This plate joins the back frame of a walking exoskeleton to the wearer's belts. 100 a year. All positions are in mm, x from the centre line and y up from the hip axis.

- Behind it, a crossbeam has M5 threads at x ±50 and ±150, y 57.4 and 113.4.
- The plate closes the crossbeam's channel, which is 44 high about y 85.4. Two slides that carry the legs run in it, on a 1 mm liner that lies against the plate.
- Two upright ribs have M5 threads at x ±131, y 57.4, 113.4, 138, 190, 250 and 308.
- Two handles have M6 threads at x ±146, y 208 and 324. A helper pulls either one rearward with 550 N.
- M4 screws arrive from the belts at x ±62, y 140, 185, 232 and 297; from the control box at x ±102, y 233 and 309; from the battery dock at x ±30, y 149 and 179.
- Two clamp nuts, 24 × 16, stand 2.7 into the plate at x ±115, y 85.4 and must not turn.
- Cushions lie on the front, so the M5 screws must be flush there.
- Keep it light.

Everything meets this plate at a hole or lies flat against it, so a flat sheet does the job. I take 6061-T6, 4.76 mm thick, laser-cut, with the holes drilled in a jig so that they match the beam and ribs.

The outline is 320 × 288 mm, which leaves 10.7 mm of metal between the handles' holes and the side edges. The twenty M5 screws are countersunk from the wearer's side. Each countersink is 2.85 mm deep and leaves 1.9 mm of straight hole. The M4 screws thread straight into the sheet: 4.76 / 0.7 is nearly seven turns, so no nuts are needed.

Two openings of 24.7 × 16.7 mm hold the clamp nuts with 0.35 mm of room a side.

The ribs give the stiffness, so the sheet between them can be opened up. Eight windows take out about 0.33 kg. Strips 36 mm wide stay beside the upper middle window, where the belts' screws sit.

The part in CadQuery (millimetres):

```python
"""Back plate."""

from math import cos, radians, sin
import cadquery as cq

CANT = 1  # degrees that each leg leans inward; the crossbeam's height follows from it
CLEAR = {3: 3.4, 4: 4.5, 5: 5.5, 6: 6.6, 8: 9.0}
SINK = {3: 6.8, 4: 9.0, 5: 11.2}
THICK_SHEET = 4.76
EYE_Z = -1
HIP_DRIVE = 29
NUT_W = 16
NUT_L = 24
NUT_PLAY = 0.7
BACK_W = 320
BACK_T = THICK_SHEET
BACK_SPAN = (46, 334)
ARM_Y = 86
BAR_REBATE = 4
BAR_SEAT = HIP_DRIVE + EYE_Z + BAR_REBATE
BEAM_Y = ARM_Y * cos(radians(CANT)) - BAR_SEAT * sin(radians(CANT))
BEAM_STUD = 115
BEAM_SCREW_Y = 28
BEAM_SCREWS = [(x, k * BEAM_SCREW_Y) for x in (-150, -50, 50, 150) for k in (-1, 1)]
RIB_X = 131
RIB_SCREWS = (138, 190, 250, 308)
HANDLE_X = 146
HANDLE_SPAN = (208, 324)
BATTEN_X, BATTEN_SCREWS = 62, (140, 185, 232, 297)
BOX_Y = 271
BOX_SCREWS = [(x, y) for x in (-102, 102) for y in (-38, 38)]
DOCK_Y = 164
DOCK_SCREWS = (-30, 30)


def block(xs, ys, radius):
    """A box between limits, with its upright edges rounded."""
    (x0, x1), (y0, y1) = sorted(xs), sorted(ys)
    return (
        cq.Workplane("XY")
        .box(x1 - x0, y1 - y0, BACK_T, centered=False)
        .edges("|Z")
        .fillet(radius)
        .translate((x0, y0, 0))
    )


def span(width, middle=0):
    return middle - width / 2, middle + width / 2


RIB_BOLTS = [(x, y) for x in span(2 * RIB_X) for y in span(2 * BEAM_SCREW_Y)]
RIB_HOLES = [(x, y) for x in span(2 * RIB_X) for y in RIB_SCREWS]
BATTEN_HOLES = [(x, y) for x in span(2 * BATTEN_X) for y in BATTEN_SCREWS]
DOCK_HOLES = [(x, y) for x in DOCK_SCREWS for y in span(30)]
HANDLE_HOLES = [(x, y) for x in span(2 * HANDLE_X) for y in HANDLE_SPAN]


def shifted(spots, dx=0, dy=0):
    return [(x + dx, y + dy) for x, y in spots]


plate = (
    block(span(BACK_W), BACK_SPAN, 10)
    .cut(block(span(84), span(96, BOX_Y - 10), 14))
    .cut(block(span(42), span(70, DOCK_Y), 14))
)
for x in span(2 * BEAM_STUD):
    plate = plate.cut(block(span(NUT_L + NUT_PLAY, x), span(NUT_W + NUT_PLAY, BEAM_Y), 2))
for k in (1, -1):
    plate = plate.cut(block((k * 6, k * 90), span(24, BEAM_Y), 10))
    for heights in ((130, 216), span(46, BOX_Y)):
        plate = plate.cut(block((k * 78, k * 122), heights, 14))

# The holes are drilled from below, where x runs backwards; every pattern is symmetric in x
underside = cq.Workplane(cq.Plane(origin=(0, 0, 0), xDir=(-1, 0, 0), normal=(0, 0, -1)))
plate = (
    plate.copyWorkplane(underside)
    .pushPoints(shifted(BEAM_SCREWS + RIB_BOLTS, dy=BEAM_Y) + RIB_HOLES)
    .cskHole(CLEAR[5], SINK[5], 90)
    .pushPoints(HANDLE_HOLES)
    .hole(CLEAR[6])
    .pushPoints(BATTEN_HOLES + shifted(BOX_SCREWS, dy=BOX_Y) + shifted(DOCK_HOLES, dy=DOCK_Y))
    .hole(4)
)

result = plate
```
